Top of the hand-operated control box of a ball launcher. Datum: centre of the box, at the seam with its tray; x along the box, in mm.

- Tray: 130 x 56 in plan, waisted to 44 in the middle. Its rim has a lip 1.8 high, set in by 1.25. Screws of 2.9 mm come up through it at (±56, ±18).
- Four potentiometers in a row at x -29, -6, 17 and 40: M7 bushes, bodies 10 high, turning 300 degrees. They carry a circuit board, about 40 g in all with their knobs.
- Knobs: 15 across. The user must be able to read their setting.
- Rocker switch at x -49.5: snaps into a panel 2 thick with a cut-out of 19.2 x 13, long side across the box.
- Cord grip: in the tray's left end, 12 below the seam, groove 9 across. Its slot is open at the top, widens by 3 degrees a side, and has to be closed.
- 20,000 a year, living room or sports hall.

The knobs and the switch sit in this piece, so it is also the mounting panel. The top is 2 mm thick, which the switch's latches need. Four holes of 7.3 mm take the potentiometers, whose nuts carry the board as well; it needs no screws of its own.

The lid is an ABS moulding, 9 mm high. A recess inside its rim takes the tray's lip. Four bosses with 2.4 mm pilots stand under the corners, so all screws go in from below and the top stays clean.

At the left end a tongue reaches down into the tray's slot and shuts the cord grip in. It tapers by the same 3 degrees as the slot, so it slides home without scraping.

Round each hole lie seven marks, 0.3 mm deep, over 300 degrees. They start 8.3 mm from the centre, just outside a 15 mm knob, and cost nothing once they are cut in the mould.

The model, in CadQuery:

```python
"""Control lid. z runs up from the underside of the tray, so the seam lies at z = 22 and the lid's top at z = 31."""

import math
import cadquery as cq

DRAFT, SHUT_OFF = 0.6, 3  # degrees: on all walls along a mould's pull, and in notches where its halves shut on each other
THIN = 2  # the lid's top; its side walls are 0.3 thicker
PLAY = 0.15  # a side, between mouldings that locate each other
THIN_COVE = THIN / 2
RIB_COVE = 0.8
TAP_PILOT = 2.3
BOSS_D = 6.6
LIP_H = 2
GUARD_HOLE = 9
BOX_L, BOX_W, BOX_WAIST, BOX_SEAM, BOX_H = 130, 56, 44, 22, 31
BOX_HOLE_Z = 10
BOX_SCREWS = [(x, y) for x in (-56, 56) for y in (-18, 18)]
POTS = (-29, -6, 17, 40)
POT_TURN = 300
SWITCH_X = -49.5


def box_plan(less=0):
    """The waisted outline at the seam, ready to extrude."""
    outline = (
        cq.Workplane("XY", origin=(0, 0, BOX_SEAM))
        .moveTo(-BOX_L / 2, -BOX_W / 2)
        .threePointArc((0, -BOX_WAIST / 2), (BOX_L / 2, -BOX_W / 2))
        .lineTo(BOX_L / 2, BOX_W / 2)
        .threePointArc((0, BOX_WAIST / 2), (-BOX_L / 2, BOX_W / 2))
        .close()
        .val()
    )
    face = cq.Face.makeFromWires(outline)
    rounded = face.fillet2D(4, face.Vertices()).outerWire()
    plan = cq.Workplane("XY", origin=(0, 0, BOX_SEAM)).add(rounded).toPending()
    return plan.offset2D(-less, "intersection") if less else plan


def facing_down(z):
    return cq.Workplane(cq.Plane((0, 0, z), (1, 0, 0), (0, 0, -1)))


BOX_ENTRY = cq.Plane((-BOX_L / 2 + 5, 0, BOX_HOLE_Z), (0, -1, 0), (-1, 0, 0))  # y up, z out of the left end

# What closes the slot behind a cord guard
length = BOX_SEAM + LIP_H - BOX_HOLE_Z
flare = math.tan(math.radians(SHUT_OFF))
foot_y = GUARD_HOLE / 3
foot = GUARD_HOLE / 2 - PLAY + foot_y * flare
mouth = GUARD_HOLE / 2 - PLAY + length * flare
arch = math.sqrt((GUARD_HOLE / 2) ** 2 - foot_y**2)
tongue = (
    cq.Workplane(BOX_ENTRY)
    .moveTo(arch, foot_y)
    .lineTo(foot, foot_y)
    .lineTo(mouth, length)
    .lineTo(-mouth, length)
    .lineTo(-foot, foot_y)
    .lineTo(-arch, foot_y)
    .threePointArc((0, GUARD_HOLE / 2), (arch, foot_y))
    .close()
    .extrude(5)
)
x0, x1 = -BOX_L / 2 + 0.1, -BOX_L / 2 + THIN + 0.3
tongue = tongue.intersect(
    facing_down(BOX_SEAM + LIP_H)
    .center((x0 + x1) / 2, 0)
    .rect(x1 - x0, 2 * GUARD_HOLE)
    .extrude(BOX_SEAM + LIP_H, taper=DRAFT)
)

lid = box_plan().extrude(BOX_H - BOX_SEAM, taper=DRAFT).faces(">Z").edges().fillet(1.5)
pocket = (
    box_plan(THIN + 0.3)
    .extrude(BOX_H - THIN - BOX_SEAM, taper=DRAFT)
    .faces(">Z")
    .edges()
    .fillet(THIN_COVE)
)
lid = lid.cut(pocket).cut(box_plan(1.1).extrude(LIP_H, taper=DRAFT)).union(tongue)

# Screw bosses, with a cove round each root
boss_r = (BOSS_D - 0.2) / 2
lid = lid.union(
    facing_down(BOX_H - THIN)
    .pushPoints(BOX_SCREWS)
    .circle(boss_r)
    .extrude(BOX_H - THIN - BOX_SEAM, taper=1.5)
)
lid = (
    lid.edges("%CIRCLE")
    .filter(lambda e: abs(e.radius() - boss_r) < 1e-3 and abs(e.Center().z - (BOX_H - THIN)) < 1e-3)
    .fillet(RIB_COVE)
)
lid = lid.cut(
    cq.Workplane("XY", origin=(0, 0, BOX_SEAM))
    .pushPoints(BOX_SCREWS)
    .circle((TAP_PILOT + 0.1) / 2)
    .extrude(BOX_H - 1.4 - BOX_SEAM, taper=1)
)

top = cq.Workplane("XY", origin=(0, 0, BOX_H))
lid = lid.cut(top.pushPoints([(x, 0) for x in POTS]).circle(3.65).extrude(-THIN))
lid = lid.cut(
    cq.Workplane("XY", origin=(SWITCH_X, 0, BOX_H)).rect(13, 19.2).extrude(-THIN)  # cut-out of a 21 x 15 rocker switch
)
for x in POTS:  # scales
    lid = lid.cut(
        cq.Workplane("XY", origin=(x, 0, BOX_H))
        .polarArray(9.5, 90 - POT_TURN / 2, POT_TURN, 7)
        .rect(2.4, 0.7)
        .extrude(-0.3)
    )

result = lid
```
